This box carries a servo motor's power receptacle above its frame. X runs to the rear, Y across and Z up, from the frame's flat top under the receptacle's centre. Sizes in mm.

- Receptacle: flange 41.3 square, four M3 screws at 31.8 pitch, on a gasket 0.8 thick when fitted. Its barrel is 31.75 across and 6 deep, with solder cups 4 below.
- Its seat lies at most 35 up.
- Frame: flat from X −62 to 23 and Y ±24; M4 threads at X 0, Y ±13; lead hole 13 (Y) by 9 at X 13, Y 4.5; earth screw at X 9.5, Y −6.8, with a lug 8 wide; a 4 mm dowel standing 1 proud at X −24.
- Foot sealed by a 1.5 gasket, squeezed by about a quarter.
- Leads need slack, so that the receptacle lifts for soldering.
- Coolant splash. 20,000 a year.

A hollow box with bosses and tapered sides is a die casting, in A380, faced at foot and top.

It is 22.5 mm high. The solder cups then end 10 mm above the 3 mm floor, where the leads can lie in loops. The well is 35 mm square between four corner bosses, so it passes the barrel, and each boss has an M3 thread 6.5 mm deep.

Two M4 screws go down through the floor, inside the sealed space. Between them the floor is open for the leads and the earth lug. The underside is cut back by 1.15 mm except for two pads round those screws. The pads meet the frame and stop the gasket at 23% squeeze, however hard the screws are tightened.

The foot is 45 mm wide and bows forward to X −33. A pocket cored in this nose clears the dowel and saves metal.

The model, in build123d:

```python
"""Pedestal."""

import math
from functools import cache
from build123d import *

def slope(degrees):
    return math.tan(math.radians(degrees))


def polar(radius, degrees):
    return (radius * math.cos(math.radians(degrees)), radius * math.sin(math.radians(degrees)))


SIDE = 130
STOCK = 0.6  # left on die castings where they are machined
CORE_DRAFT = 3
ROOT_R, FLOOR_R = 0.8, 0.55  # inside corners of castings: at ribs and bosses, and in narrow pockets
DIAGONALS = (45, 135, 225, 315)
PITCH = {2.5: 0.45, 3: 0.5, 4: 0.7, 5: 0.8}
CLEAR = {2.5: 2.7, 3: 3.4, 4: 4.5, 5: 5.5}
SHELL_FLANGE = 41.3
SHELL_PITCH = 31.8
SHELL_HOLES = [polar(SHELL_PITCH / math.sqrt(2), a) for a in DIAGONALS]
PEDESTAL_H = 22.5
PEDESTAL_FOOT = (-33, -29.5, 22, 22.5)  # nose, front corners, rear, half width
PEDESTAL_TOP = (-28.7, -26, 21, 21.3)
WELL_HALF, WELL_BOSS_R, PEDESTAL_FLOOR = 17.6, 3.3, 3
PEDESTAL_SCREWS = [(0, -13), (0, 13)]
FOOT_PADS = (12, 19.7)
FOOT_GASKET_SET = 1.15
BASE = (Align.CENTER, Align.CENTER, Align.MIN)


def outline(points, plane=Plane.XY):
    """A closed figure through points; a third number rounds that corner."""
    if sum(a[0] * b[1] - b[0] * a[1] for a, b in zip(points, [*points[1:], points[0]])) < 0:
        points = points[::-1]
    with BuildSketch() as figure:
        Polygon(*[p[:2] for p in points], align=None)
        for radius in sorted({p[2] for p in points if len(p) == 3}):
            corners = [p[:2] for p in points if p[2:] == (radius,)]
            fillet([v for v in figure.vertices() if any(math.dist((v.X, v.Y), c) < 1e-4 for c in corners)], radius)
    return plane * figure.sketch.face()


def section(points):
    return outline(points, Plane.XZ)


def tapped(size, length, plane, points):
    """Blind threads, plain at the major diameter, with the tap drill's run-on and point below."""
    core, depth = size - PITCH[size], length + 2 * PITCH[size]
    with BuildPart() as hole:
        revolve(section([(0, 0), (size / 2, 0), (size / 2, -length), (core / 2, -length), (core / 2, -depth), (0, -depth - core / 2 * slope(20))]), Axis.Z)
    return [plane * Pos(p) * hole.part for p in points]


SHELL_THREAD = 6.5


def pedestal_plan(sizes, height, corner):
    nose, front, rear, half = sizes
    with BuildSketch(Plane.XY.offset(height)) as plan:
        with BuildLine():
            Polyline((front, half), (rear, half), (rear, -half), (front, -half))
            ThreePointArc((front, -half), (nose, 0), (front, half))
        make_face()
        fillet(plan.vertices(), corner)
    return plan.sketch


@cache
def pedestal_pockets():
    """The nose and the four screw bosses are cored from below."""
    with BuildPart() as pockets:
        with BuildSketch(Plane.XY.offset(-STOCK)):
            with Locations((-24.2, 0)):
                RectangleRounded(7.6, 37, 2.5)
        with BuildSketch(Plane.XY.offset(PEDESTAL_H - 3.5)):
            with Locations((-22.9, 0)):
                RectangleRounded(3.2, 34.5, 1.2)
        loft()
        fillet(pockets.edges().group_by(Axis.Z)[-1], ROOT_R)
        with Locations(*[(1.06 * x, 1.06 * y, -STOCK) for x, y in SHELL_HOLES]):
            Cone(2.8, 2.1, PEDESTAL_H - SHELL_THREAD - 2.3, align=BASE)
    return pockets.part


@cache
def pedestal_casting():
    with BuildPart() as casting:
        loft([pedestal_plan(PEDESTAL_FOOT, -STOCK, 3.5), pedestal_plan(PEDESTAL_TOP, PEDESTAL_H, 3)])
        fillet(casting.edges().group_by(Axis.Z)[-1], 0.8)
        with BuildSketch(Plane.XY.offset(PEDESTAL_H)):  # the gasket's seat, which is faced off
            RectangleRounded(SHELL_FLANGE - 1, SHELL_FLANGE - 1, 3)
        extrude(amount=STOCK, taper=5)
        with BuildSketch(Plane.XY.offset(PEDESTAL_H + STOCK)) as well:  # between the four screw bosses
            Rectangle(2 * WELL_HALF, 2 * WELL_HALF)
            with Locations(*[(1.25 * x, 1.25 * y) for x, y in SHELL_HOLES]):
                RectangleRounded(2 * WELL_BOSS_R + SHELL_PITCH / 4, 2 * WELL_BOSS_R + SHELL_PITCH / 4, WELL_BOSS_R, mode=Mode.SUBTRACT)
            fillet([v for v in well.vertices() if max(abs(v.X), abs(v.Y)) > WELL_HALF - 0.01], 1.6)
        extrude(amount=PEDESTAL_FLOOR - PEDESTAL_H - STOCK, taper=2.2, mode=Mode.SUBTRACT)
        fillet(casting.edges(Select.LAST).group_by(Axis.Z)[0], FLOOR_R)
        with BuildSketch(Plane.XY.offset(PEDESTAL_FLOOR)):  # the floor is open for the leads and the earth terminal
            RectangleRounded(2 * WELL_HALF - 3, 17.4, 2)
            with Locations((9.7, 0)):
                RectangleRounded(13.6, 22.6, 2)
        extrude(amount=-PEDESTAL_FLOOR - STOCK, taper=CORE_DRAFT, mode=Mode.SUBTRACT)
        add(pedestal_pockets(), mode=Mode.SUBTRACT)
    return casting.part


with BuildPart() as pedestal:
    add(pedestal_casting())
    Box(SIDE, SIDE, PEDESTAL_H, align=BASE, mode=Mode.INTERSECT)
    with BuildSketch():  # room for the gasket, round the two pads
        Rectangle(SIDE, SIDE)
        Rectangle(2 * FOOT_PADS[0], 2 * FOOT_PADS[1], mode=Mode.SUBTRACT)
    extrude(amount=FOOT_GASKET_SET, mode=Mode.SUBTRACT)
    with Locations(*PEDESTAL_SCREWS):
        Cylinder(CLEAR[4] / 2, PEDESTAL_FLOOR, align=BASE, mode=Mode.SUBTRACT)
    add(tapped(3, SHELL_THREAD, Plane.XY.offset(PEDESTAL_H), SHELL_HOLES), mode=Mode.SUBTRACT)

result = pedestal.part
```
